- A free-running gear in a short train that moves sample carriers. The same piece serves as the idler and as the second driving wheel.
- Runs on a fixed stainless pin, 6 mm across and 10 mm long between a steel wall and the pin's 10 mm head.
- Its teeth must lie 4 to 10 mm from the wall, in line with its neighbours.
- Neighbours: aluminium or like gears with 17 teeth, module 2, 20°, axes 34 mm away. As the second wheel it also meets an acetal rack with its pitch line 17 mm from the axis.
- Tooth force 23.5 N, about 57 rpm, both ways.
- No lubrication; reagents may drip on it.
- 120 a year.

Dry running on a steel pin points to acetal, which needs neither a bush nor grease. In the idler's place two tooth forces can add up to 47 N. Spread over a 6 mm pin and 9.8 mm of length, that is 0.8 MPa, a light load at this speed.

The axes 34 mm apart give 17 teeth at module 2. The teeth are 6 mm wide. A hub 10 mm across and 3.8 mm long fills the space to the wall, so it sets the teeth in line without a loose spacer and lengthens the bearing. Together they leave 0.2 mm of end play on the 10 mm pin.

The bore is 6.1 mm, since acetal swells a little when wet and must not seize. The teeth are hobbed on a turned blank; 120 a year is too few for a mould.

The model, in build123d:

```python
"""Feed gear, about z. The middle of the teeth is at z = 0; the hub points to the wall, which lies at z = 7."""

import math
from functools import cache
from build123d import *

Z = Vector(0, 0, 1)
CUT = Mode.SUBTRACT


def middle(span):
    return (span[0] + span[1]) / 2


def about(centre, size):
    return centre - size / 2, centre + size / 2


def pointing(at, way):
    return Plane(Vector(at), z_dir=way).location


FEED_MODULE = 2
FEED_TEETH = 17
FEED_WIDTH = 6
FEED_PIN = (6, 10)
FEED_GEAR_HUB = (10, FEED_PIN[1] - FEED_WIDTH - 0.2)


def spot(axis, a, b, level):
    return Vector({"x": (level, a, b), "y": (a, level, b), "z": (a, b, level)}[axis])


def rounds(axis, centres, d, span, mode=Mode.ADD):
    with Locations(*[pointing(spot(axis, a, b, middle(span)), spot(axis, 0, 0, 1)) for a, b in centres]):
        Cylinder(d / 2, abs(span[1] - span[0]), mode=mode)


def holes(axis, centres, d, span):
    rounds(axis, centres, d, span, CUT)


def teeth(module, count, span, backlash):
    """An involute spur gear about z, 20 degrees, with a tooth on +x."""
    pitch, pressure = module * count / 2, math.radians(20)
    base, tip, root = pitch * math.cos(pressure), pitch + module, pitch - 1.25 * module
    involute = lambda angle: math.tan(angle) - angle
    half = lambda r: (math.pi * module / 2 - backlash) / (2 * pitch) + involute(pressure) - involute(math.acos(min(1, base / r)))
    at = lambda r, angle: Vector(r * math.cos(angle), r * math.sin(angle), span[0])
    radii, edges = (max(base, root), pitch + module / 4, tip), []
    for k in range(count):
        a, step = 2 * math.pi * k / count, 2 * math.pi / count
        for side in (-1, 1):
            edges.append(Edge.make_three_point_arc(*[at(r, a + side * half(r)) for r in radii]))
            if root < base:
                edges.append(Edge.make_line(at(root, a + side * half(root)), at(base, a + side * half(base))))
        edges.append(Edge.make_line(at(tip, a - half(tip)), at(tip, a + half(tip))))
        edges.append(Edge.make_line(at(root, a + half(root)), at(root, a + step - half(root))))
    extrude(Face(Wire(edges)), amount=span[1] - span[0], dir=Z)


def gear(module, count, width, bore, hub=(0, 0), screw=None):
    with BuildPart() as piece:
        teeth(module, count, about(0, width), 0.08 * module)
        if hub[1]:
            rounds("z", [(0, 0)], hub[0], (width / 2, width / 2 + hub[1]))
        holes("z", [(0, 0)], bore, (-width / 2, width / 2 + hub[1]))
        if screw:
            holes("x", [(0, screw.z)], screw.d, (0, hub[0]))
    return piece.part


@cache
def make_feed_gear():
    return gear(FEED_MODULE, FEED_TEETH, FEED_WIDTH, FEED_PIN[0] + 0.1, FEED_GEAR_HUB)


result = make_feed_gear()
```
